A coil spring stands on a steel bridge in a robot's chassis and pulls a wheel arm up by a rod through its middle. This part goes between spring and bridge and keeps the spring central.

- Bridge: 8 mm thick, with a 22.5 mm hole.
- Spring: 32 mm outside, 23 mm inside, with closed ends; it presses with 535 N at rest and up to 680 N.
- Rod: 10 mm, fixed to the arm. The arm rocks by 1.5° about a pin 80 mm below the bridge's top, and the rod leans with it.
- The rod must never touch metal here, and there is no lubrication.
- 240 a year.

Acetal suits a place where a steel rod may rub dry. The load is light: 680 N on the flange outside the bridge's hole, 620 mm², is 1.1 MPa.

The flange is 36 mm across and 4 mm thick. A 22 mm spigot stands 6 mm high on each face, one in the bridge's hole and one in the spring. The two faces are alike, so it can't be fitted upside down.

The bore follows from the rod's lean. At the seat's top, 90 mm above the pin, 1.5° moves the rod 2.4 mm sideways. A 16 mm bore allows 3 mm. It is turned complete from rod, with chamfered spigots that find their holes.

CAD program (build123d, mm):

```python
"""Spring seat. Centres the spring on the nose bridge; the rod swings in its bore."""

from build123d import *

SEAT_D = 36
SEAT_T = 4
SEAT_SPIGOT = (22, 6)
SEAT_BORE = 16


def turned(*profile):
    """A round body from its half section, as (diameter, z)."""
    with BuildPart() as body:
        with BuildSketch(Plane.XZ):
            Polygon(*[(d / 2, z) for d, z in profile], align=None)
        revolve(axis=Axis.Z)
    return body.part


d, high = SEAT_SPIGOT
half = [(SEAT_D, SEAT_T / 2), (d, SEAT_T / 2), (d, SEAT_T / 2 + high - 1), (d - 2, SEAT_T / 2 + high), (SEAT_BORE, SEAT_T / 2 + high)]

result = turned(*[(a, -z) for a, z in half[::-1]], *half)
```
